Each laser gantry has three adjustable mirrors, and I need the plate that holds one: 900 a year. The mirror is 25 mm across and 3 mm thick, and its front edge must be what locates it.

Datum is the centre of the mirror's face. The plate floats in front of a block whose face lies 3 mm before the mirror's. That face is 52 mm long (x) and 42 mm wide (y), with a beam opening out to x = ±20 and y = ±12. Two M3 screws with 5.2 mm springs, at (0, 16.5) and (13, -16.5), pull the plate toward the block. Three M4 x 0.5 adjusting screws through the plate push against the face; you place them. The plate must tilt 2° each way without touching. Stay within 62 x 46 mm.

The mirror drops in from the back onto a 1 mm lip with a 23 mm opening, so its front face sets the position whatever its thickness. A ring in an M26 x 0.75 thread holds it. Two M3 screws beside the thread lock the ring with their heads; only 0.9 mm of wall is left there, so they are tightened lightly.

The adjusters stand at (22, 15), (22, -15) and (-22, 15), where the block's face is solid. With equal springs the pull acts at (6.5, 0), 3.7 mm inside their triangle, so all three stay loaded.

The plate is 56 x 42 mm and 7 mm thick, which gives the fine threads fourteen turns. The lip leaves 2 mm to the block, and tilting 2° with one screw uses up to 1.7 mm of it.

It is milled from 6061 flat bar, which also leads heat away from the mirror. The ring's thread is cut on the lathe.

The model, in CadQuery:

```python
"""Tilt plate."""

import cadquery as cq

CLEAR = {3: 3.4, 4: 4.5, 5: 5.5, 6: 6.6}
MIRROR_D = 25
MIRROR_THREAD = 26
MIRROR_THREAD_L = 4.3
FINE_PITCH = 0.75
TILT_L = 56
TILT_W = 42
TILT_LIP = 1
TILT_BACK = 6
ADJUSTERS, RING_SCREWS = [(22, 15), (22, -15), (-22, 15)], [(10.9, 10.9), (-10.9, -10.9)]
SPRING_SCREWS = [(0, 16.5), (13, -16.5)]  # their pull lies within the three adjusters; the second stands clear of the port's wall

part = (
    cq.Workplane("XY", origin=(0, 0, -TILT_LIP))
    .box(TILT_L, TILT_W, TILT_LIP + TILT_BACK, centered=(True, True, False))
    .edges("|Z")
    .fillet(2)
    .faces(">Z")
    .workplane(origin=(0, 0, TILT_BACK))
    .cboreHole(MIRROR_D - 2, MIRROR_THREAD - FINE_PITCH, TILT_BACK)  # seat for a 25 x 3 mirror
    .faces(">Z")
    .workplane(origin=(0, 0, TILT_BACK))
    .hole(MIRROR_THREAD, MIRROR_THREAD_L)
)
for places, d in ((ADJUSTERS, 4), (SPRING_SCREWS, CLEAR[3]), (RING_SCREWS, 3)):
    part = part.faces(">Z").workplane(origin=(0, 0, TILT_BACK)).pushPoints(places).hole(d)

result = part
```
